Background: a tie rod steers each front wheel of a small car-like vehicle. This part takes the rod's push to the wheel's upright.

Requirements, from the point where the steering axis crosses the height of the wheel's axle:
- The upright is a steel post, 30 mm square and 58 mm high, centred on the axis. Its rear face is 15 mm behind the axis.
- The rod's ball joint sits 72 mm behind and 22 mm inboard. It is held by an M8 screw from above, and its centre is 12.6 mm above the axle's height. A 1.6 mm washer and half of the 12 mm wide ball lie under that centre.
- The rod pushes or pulls across the vehicle with up to 1,330 N.
- Left and right wheels need mirrored positions, preferably from one piece.
- Quantity: 600 a year.

The rod pushes almost in the plane of the arm, so a flat plate on edge to the load is stiff enough. It is laser-cut from 10 mm S235 and welded to the upright's rear face. Lying at mid-height, its top is 5 mm above the axle, and 5 + 1.6 + 6 mm brings the ball to its 12.6 mm.

The greatest bending is at the weld: 1,330 N × 57 mm = 76 N m. The plate is 26 mm wide there, which gives 1,127 mm³ and 67 MPa.

From there it runs inboard to the joint, where an M8 thread goes through the full 10 mm. No nut is needed below. The two corners round the joint have 11 mm radii.

The thread is open at both faces and the plate is symmetrical about its middle, so turned over it serves the other wheel.

The part in CadQuery (millimetres):

```python
"""Steering arm. Splayed inward, so that the inner wheel turns further; turned over, it serves the other side."""

import cadquery as cq

KNUCKLE_W = 30
STEER_ARM = (72, -22)
STEER_ARM_T = 10
STEER_ARM_HOLE = 8  # tap (through)

half, (x, y) = KNUCKLE_W / 2, STEER_ARM
arm = (
    cq.Workplane("XY")
    .polyline([(half, -13), (x + 7, y - 15), (x + 16, y + 7), (half, 13)])
    .close()
    .extrude(STEER_ARM_T / 2, both=True)
    .edges("|Z")
    .edges("not <X")
    .fillet(11)
    .faces(">Z")
    .workplane(origin=(0, 0, 0))
    .pushPoints([STEER_ARM])
    .hole(STEER_ARM_HOLE)
)

result = arm
```
